Gear pins of hardened steel, 2 mm across, stand between two glass-filled nylon housings in a servo, and each pin end needs something that spreads its load into the plastic. At stall the worst end pushes 190 N sideways, and there only 1.6 mm of pin enters, with a 0.3 mm bevel at its tip. The housing offers a blind hole 3.465 mm across and 1.6 mm deep, with a 0.2 mm bevel at its mouth. A steel gear turns on the pin with its face 1.85 to 1.9 mm from the bottom of that hole, and must rub on metal rather than plastic. Four go into each servo, which makes 200,000 a year.

On bare nylon, 190 N over 1.3 mm of a 2 mm pin is some 73 MPa, and the hole would creep oval. A bush takes the load in metal, which bears 190 / (2 x 1.1) = 86 MPa easily (the bevel in its bore costs the pin another 0.2 mm), and passes it on over 3.5 mm of width: 190 / (3.5 x 1.25) = 43 MPa between the bevels.

Free-cutting brass C360 suits a tiny part turned from bar in large numbers, and it runs well against the steel gear's face. The bush is 1.8 mm long, so it stands 0.2 mm out of the plastic and leaves the gear 0.05 to 0.1 mm.

The outside is 3.5 mm over the mean of a knurl, 0.035 mm tight in the hole, and the knurl keeps it from turning. The bore is reamed to 2.005 mm, because slack here would tilt the gears.

Both ends have the same bevels, inside and out, so the bush can go in either way round and leads the pin in.

CAD program (OpenSCAD, mm):

```openscad
// Pin bush. Knurled outside, and drawn at the knurl's mean diameter

$fn = 96;

BUSH_BORE_D = 2.005;
BUSH_D = 3.5;
BUSH_L = 1.8;
BUSH_LEAD_IN = 0.2;
SMALL_LEAD_IN = 0.15;

module bush() {
    bore_r = BUSH_BORE_D / 2;
    r = BUSH_D / 2;

    rotate_extrude()
        polygon([
            [bore_r + BUSH_LEAD_IN, 0],
            [r - SMALL_LEAD_IN, 0],
            [r, SMALL_LEAD_IN],
            [r, BUSH_L - SMALL_LEAD_IN],
            [r - SMALL_LEAD_IN, BUSH_L],
            [bore_r + BUSH_LEAD_IN, BUSH_L],
            [bore_r, BUSH_L - BUSH_LEAD_IN],
            [bore_r, BUSH_LEAD_IN]
        ]);
}

bush();
```
